- Passes the push of a hand lever to a pinion, which withdraws an indexing head's locking pin.
- Datum: the body's front face and the spindle axis.
- Body bore: 10 mm, 54.5 mm deep, 40 mm above the axis and 22 mm to the side, drained at its end.
- Pinion: upright, module 0.8, 17 teeth, 20°, axis 42 mm behind the face and 11 mm from the bore's axis, toward the spindle. At rest a tooth gap faces the plunger.
- Lever: 6 mm thick, 39 to 45 mm above the axis. It pushes 4 mm rearward, ending 1.5 mm before the face, then swings up round the spindle. By 10° of lift it must have left the plunger, as the next stop comes at 15°.
- Spring return through the pinion, up to 34 N. If the pin sticks, the hand can put 720 N on the plunger.
- Oil, coolant, chips. Make 1,500 a year.

The lever has to push this rod and then slide off it sideways, so the front end matters most. Its nose is 7 mm across with a 1.5 mm rounded edge, and the lever leaves it after 10° of lift. At the rod's full 9.92 mm it would stay in contact until about 13°.

The rod starts 5.5 mm in front of the body, which gives the 4 mm stroke, and is 55.5 mm long. That leaves 0.5 mm at the bottom of the bore when the lever is fully pressed.

Six rack gaps near the rear end mesh with the pinion. They are cut straight across, so the pinion also keeps the rod from turning. With 720 N on one tooth at the pitch line, bending at its root is 6 × 720 × 1.0 / (7.6 × 2.0²) = 140 MPa.

It is turned from tool steel, then hardened and ground, because lever and pinion both rub on it.

CAD program (OpenSCAD, mm):

```openscad
// Plunger. z runs rearward along the bore's axis from the rod's front end,
// which at rest is 5.5 mm before the body's front face; +x points to the pinion.

$fn = 96;

LEVER_LOBE = 16.5;
LEVER_X = -18;
MODULE = 0.8;
PINION_X = 42;
ROD_D = 10;
ROD_PLAY = 0.08;
PIN_TRAVEL = 4;
RACK_GAPS = 6;
PITCH = PI * MODULE;
PITCH_LINE = ROD_D / 2 - MODULE;
PLUNGER_X = LEVER_X + LEVER_LOBE - PIN_TRAVEL;
PLUNGER_END = 50;
PLUNGER_NOSE = [7, 4.5];  // diameter, length
PLUNGER_EDGE = 1.5;  // the lever has left it after 10 degrees of lift
PLUNGER_GAP = PINION_X - 3.5 * PITCH - PLUNGER_X;

// The gaps between the teeth of a rod along z, which open toward +x.
module rack_gaps(first) {
    flank = tan(20);
    root = PITCH_LINE - 1.25 * MODULE;
    narrow = PITCH / 4 - 1.25 * MODULE * flank;
    wide = PITCH / 4 + MODULE * flank;
    for (k = [0 : RACK_GAPS - 1])
        translate([0, 0, first + k * PITCH])
            rotate([90, 0, 0])
                linear_extrude(height = 2 * ROD_D, center = true)
                    polygon([[root, -narrow], [ROD_D / 2, -wide], [ROD_D / 2, wide], [root, narrow]]);
}

// The round body, with a rounded nose and chamfered ends.
module body() {
    r = (ROD_D - ROD_PLAY) / 2;
    nose = PLUNGER_NOSE[0] / 2;
    shoulder = PLUNGER_NOSE[1];
    length = PLUNGER_END - PLUNGER_X;
    shoulder_chamfer = 0.3;
    end_chamfer = 0.8;
    steps = $fn / 4;
    rotate_extrude()
        polygon(concat(
            [[0, 0]],
            [for (i = [0 : steps]) let (a = -90 + 90 * i / steps)
                [nose - PLUNGER_EDGE + PLUNGER_EDGE * cos(a), PLUNGER_EDGE + PLUNGER_EDGE * sin(a)]],
            [
                [nose, shoulder],
                [r - shoulder_chamfer, shoulder],
                [r, shoulder + shoulder_chamfer],
                [r, length - end_chamfer],
                [r - end_chamfer, length],
                [0, length]
            ]
        ));
}

difference() {
    body();
    rack_gaps(PLUNGER_GAP);
}
```
